A gripper's finger bolts to this piece, which carries it out through a seal into coolant and grinding grit at up to 130 °C. Distances run outward from its seat on the sliding jaw: the jaw's end is 15 mm high, from 6.75 mm below the centre to 8.25 mm above, with a 9 mm spigot 2 mm long, an M5 thread that begins 2 mm behind the seat, and a 2 mm pin standing out 4 mm at 3.6 mm across and 5.7 mm up; closed, a cap with a 23.5 mm bore ends at 11.4 mm, and its lip seal for a 23 mm shaft sits in a groove from 7 mm on, while the piece moves out by 6.3 mm. The finger needs four M4 screws with 6 mm centring sleeves on a 15.6 mm circle and pulls with 231 N on a 96 mm lever; 1,500 are needed a year.

Grit under a lip seal scores soft metal, and coolant rusts plain steel. So I turn this from 420 stainless bar, harden it, and grind and polish the 23 mm surface.

At 12 mm long it stands 0.6 mm proud of the cap, and its rear face stops 0.7 mm before the seal's groove at full travel.

An M5 screw sits in an 8.8 mm counterbore. It can hardly be wider, since the sleeve seats are only 0.4 mm away. The M4 holes are blind, so no coolant gets through them.

A relief 10 mm wide across the back leaves two pads far apart. The finger's 22 N m then needs about 4.8 kN to keep the joint shut, and the screw gives about 9 kN at 8 N m. The spigot's socket is 1.15 mm deeper than the spigot, for an O-ring that seals the screw hole.

The model, in build123d:

```python
"""Round jaw end."""

import math
from build123d import *

GLAND = 1.15
PITCH = {2.5: 0.45, 3: 0.5, 4: 0.7, 5: 0.8, 6: 1.0}  # ISO 261, coarse
CLEARANCE = {2.5: 2.9, 3: 3.4, 5: 5.5, 6: 6.6}  # ISO 273, medium
DRILL_POINT = 140
UNDER_TAP = 2  # pitches of drilled hole under a thread
MOUTH = 0.2  # chamfer of a tapped or reamed hole
LEAD_IN = 0.3
SPRING_PIN_D = 2
PIN_END_ROOM = 0.3
JAW_OUTER_R = 32.1
END_D = 23
END_FACE_R = 44.1
END_L = END_FACE_R - JAW_OUTER_R
END_CHAMFER = 0.3
SPIGOT_D, SPIGOT_L = 9, 2  # on the base jaw
RELIEF_FROM, RELIEF_W = -4, 10  # a relief across the back leaves two pads far apart: 4.8 kN keep them shut under the longest finger
FINGER_CIRCLE = 15.6
FINGER_SEAT_D, FINGER_SEAT_DEPTH = 6, 2.5  # H7, for 6 mm centring sleeves
FINGER_THREAD = (4, 8.5)
JAW_SCREW = (5, 16)
JAW_BORE_D, JAW_BORE_DEPTH = 8.8, 5.4
JAW_PIN_AT, JAW_PIN_OUT = (3.6, 5.7), 4


def turned(x, y, angle):
    a = math.radians(angle)
    return x * math.cos(a) - y * math.sin(a), x * math.sin(a) + y * math.cos(a)


def polar(r, angle):
    return turned(r, 0, angle)


def from_rear(x, y, z):
    return Location((x, y, z), (180, 0, 0))


FINGER_HOLES = [polar(FINGER_CIRCLE / 2, a) for a in range(0, 360, 90)]


def revolved(*profile):
    """A solid of revolution about z, from (radius, z) points."""
    with BuildPart(mode=Mode.PRIVATE) as body:
        with BuildSketch(Plane.XZ):
            with BuildLine():
                Polyline(*profile, close=True)
            make_face()
        revolve(axis=Axis.Z)
    return body.part


def point_length(d):
    return d / 2 / math.tan(math.radians(DRILL_POINT / 2))


def tap_drill(d):
    return d - PITCH[d]


def tap_drill_depth(d, depth):
    return depth + UNDER_TAP * PITCH[d]


def drilled(d, depth, mouth=0, flat=False):
    """The room of a blind hole that runs down from z = 0."""
    lead = [(d / 2 + mouth, 0)] if mouth else []
    return revolved((0, 0), *lead, (d / 2, -mouth), (d / 2, -depth), (0, -depth - (0 if flat else point_length(d))))


def tapped(d, depth):
    """The room of a blind metric thread, with the core hole under it."""
    core, deep = tap_drill(d), tap_drill_depth(d, depth)
    return revolved((0, 0), (d / 2 + MOUTH, 0), (d / 2, -MOUTH), (d / 2, -depth), (core / 2, -depth), (core / 2, -deep), (0, -deep - point_length(core)))


def cut(room, *places):
    with Locations(*places):
        add(room, mode=Mode.SUBTRACT)


r, clear, sink = END_D / 2, CLEARANCE[JAW_SCREW[0]] / 2, JAW_BORE_D / 2
head_z = END_L - JAW_BORE_DEPTH
with BuildPart() as end:
    add(revolved((clear, 0), (r - LEAD_IN, 0), (r, LEAD_IN), (r, END_L - END_CHAMFER), (r - END_CHAMFER, END_L),
                 (sink + MOUTH, END_L), (sink, END_L - MOUTH), (sink, head_z), (clear, head_z)))
    cut(drilled(SPIGOT_D, SPIGOT_L + GLAND, 2 * LEAD_IN, flat=True), from_rear(0, 0, 0))
    with Locations((0, RELIEF_FROM)):
        Box(END_D, RELIEF_W, LEAD_IN, align=(Align.CENTER, Align.MIN, Align.MIN), mode=Mode.SUBTRACT)
    cut(drilled(FINGER_SEAT_D, FINGER_SEAT_DEPTH, flat=True), *[(x, y, END_L) for x, y in FINGER_HOLES])
    cut(tapped(FINGER_THREAD[0], FINGER_THREAD[1] - FINGER_SEAT_DEPTH), *[(x, y, END_L - FINGER_SEAT_DEPTH) for x, y in FINGER_HOLES])
    cut(drilled(SPRING_PIN_D, JAW_PIN_OUT + PIN_END_ROOM), from_rear(*JAW_PIN_AT, 0))

result = end.part
```
